Each end of a wound stator tooth needs an insulator: 24 a motor, 480,000 a year. x runs outward from the motor axis along the tooth; z = 0 is the stack's end.

- Tooth: 9 mm wide from x = 39.1 to 53.2, with a 3 mm hole at x = 56.5. Inward of x = 39.1 its sides splay into a shoe, from y = ±4.5 to ±8.3 at x = 37.2. The stator bore has radius 37 and must stay free.
- Slot liners stand 2.5 mm out of the stack on both sides.
- Coil: 1.1 mm wire between x = 39.5 and 52.7, piling 4.4 mm over the insulator at the inner end and 8 mm at the outer. Wire to core needs at least 2.8 mm.
- At one end of the stack, 1.2 mm terminal pins at x = 54.8, y = -3.5 and 3.5, and on one tooth also at y = 0, are held 4 mm deep, with wire wrapped above z = 9. A ring board rests at z = 11.8.
- Stay inside radius 60, and inside 57.5 above z = 7.

Winding runs at 130 °C; flame class V0.

It has to carry wire, pins and a board at once, so I mould it as one piece in a flame-retardant grade of glass-filled PBT, which is stiff, rated V0 and melts far above 130 °C. To last at that heat, the grade also needs a relative thermal index of at least 130 °C. One mould serves both ends of the stack.

The saddle is 8.8 wide and 3.3 thick, with 0.8 mm rounded edges. It puts the wire 0.8 above the liners' ends, so the way over them to the core reaches 2.8 mm.

An inner cheek 7.3 high keeps the coil out of the bore, and its face stays at least 0.15 mm behind the bore. The coil reaches z = 7.7 there, 0.4 above the cheek, but the middle of its last wire lies at 7.1, so the cheek still stops it. The wire must not pile higher at that end. The outer post is 14.6 wide. Its middle stops at z = 9 so the wire can reach the pins, and two rests at its sides rise to 11.8 for the board. The holes are 1.14 mm, so the 1.2 mm pins press in.

A 2.8 mm peg, 2.5 long, drops into the tooth's hole and places the part. With 0.2 mm play it doesn't grip, so the winding fixture must keep the insulators on, above all those under the stack, until the coils trap them.

The model, in build123d:

```python
"""Tooth insulator. Lies on the end of the tooth that points along X, with Z away from the stack. Its post takes the terminals and carries the ring board."""

from math import atan2, cos, degrees, hypot, radians, sin
from build123d import *

STATOR_BORE = 74
TEETH = 12
TOOTH_W, SHOE_AT, TIP_AT, SLOT_MOUTH, YOKE_AT = 9, 39.1, 38.1, 3.2, 53.2
HALF_SLOT = 180 / TEETH
PEG_AT = 56.5
PEG_D = 2.8
PEG_L = 2.5
LINER_CUFF = 2.5
SADDLE_W, SADDLE_R = TOOTH_W - 0.2, 0.8
SADDLE_T = LINER_CUFF + SADDLE_R
INNER_CHEEK, POST, TAIL_PLATE = (14.4, 7.3), (14.6, 9), (12, 59)  # width and height; width and reach
POST_T, REST_W, REST_H = 3.2, 1.6, 11.8
TERMINAL_AT = 54.8
TERMINAL_PITCH = 7
TERMINAL_D = 1.2
TERMINAL_IN = 4
TERMINAL_GRIP = 0.06
HANGING = (Align.CENTER, Align.CENTER, Align.MAX)
CUT = Mode.SUBTRACT


def polar(r, angle):
    return r * cos(radians(angle)), r * sin(radians(angle))


def turned(point, angle):
    return polar(hypot(*point), degrees(atan2(point[1], point[0])) + angle)


def level(z):
    return Plane.XY.offset(z)


def rounded(points):
    """A closed outline of (x, y, corner radius)."""
    with BuildSketch() as outline:
        with BuildLine():
            Polyline(*[p[:2] for p in points], close=True)
        make_face()
        for radius in {p[2] for p in points} - {0}:
            spots = [Vector(p[:2]) for p in points if p[2] == radius]
            fillet([v for v in outline.vertices() if any((Vector(v) - s).length < 1e-4 for s in spots)], radius)
    face = outline.sketch.face()
    return Sketch([face if face.normal_at().Z > 0 else -face])


TERMINAL_SPOTS = [(TERMINAL_AT, side * TERMINAL_PITCH / 2) for side in (-1, 1)]
KEY_SPOT = (TERMINAL_AT, 0)

inner, outer, wing = SHOE_AT - 0.05, YOKE_AT + 0.1, INNER_CHEEK[0] / 2
(shoe_u, shoe_y), (tip_u, tip_y) = (SHOE_AT, TOOTH_W / 2), turned((TIP_AT, -SLOT_MOUTH / 2), HALF_SLOT)
bore = STATOR_BORE / 2 + 0.2
with BuildPart() as insulator:
    saddle = [(-SADDLE_W / 2, 0, 0), (SADDLE_W / 2, 0, 0), (SADDLE_W / 2, SADDLE_T, SADDLE_R), (-SADDLE_W / 2, SADDLE_T, SADDLE_R)]
    extrude(Plane.YZ.offset(inner - 1) * rounded(saddle), amount=outer - inner + 2, dir=(1, 0, 0))

    # the inner cheek follows the shoe, behind the liner's cuff
    wing_u = inner + (tip_u - shoe_u) * (wing - shoe_y) / (tip_y - shoe_y)
    cheek = [(inner, shoe_y, 0), (wing_u, wing, 0), ((bore ** 2 - wing ** 2) ** 0.5, wing, 0), (bore, wing / 3, 0)]
    extrude(rounded(cheek + [(u, -y, r) for u, y, r in cheek[::-1]]), amount=INNER_CHEEK[1], dir=(0, 0, 1), taper=0.6)

    with BuildSketch():
        with Locations((outer + POST_T / 2, 0)):
            RectangleRounded(POST_T, POST[0], 0.5)
    extrude(amount=REST_H, taper=0.6)
    with BuildSketch(level(POST[1])):
        with Locations((outer + POST_T / 2, 0)):
            Rectangle(2 * POST_T, POST[0] - 2 * REST_W)
    extrude(amount=REST_H, taper=-1, mode=CUT)
    with BuildSketch():
        with Locations((outer + 0.5, 0)):
            RectangleRounded(TAIL_PLATE[1] - outer - 0.5, TAIL_PLATE[0], 1, align=(Align.MIN, Align.CENTER))
    extrude(amount=SADDLE_T, taper=1)
    with Locations(*[(u, y, POST[1]) for u, y in (*TERMINAL_SPOTS, KEY_SPOT)]):
        Cylinder((TERMINAL_D - TERMINAL_GRIP) / 2, TERMINAL_IN, align=HANGING, mode=CUT)
    with Locations((PEG_AT, 0)):
        Cylinder(PEG_D / 2, PEG_L, align=HANGING)
    chamfer(insulator.edges().group_by(Axis.Z)[0], 0.3)

result = insulator.part
```
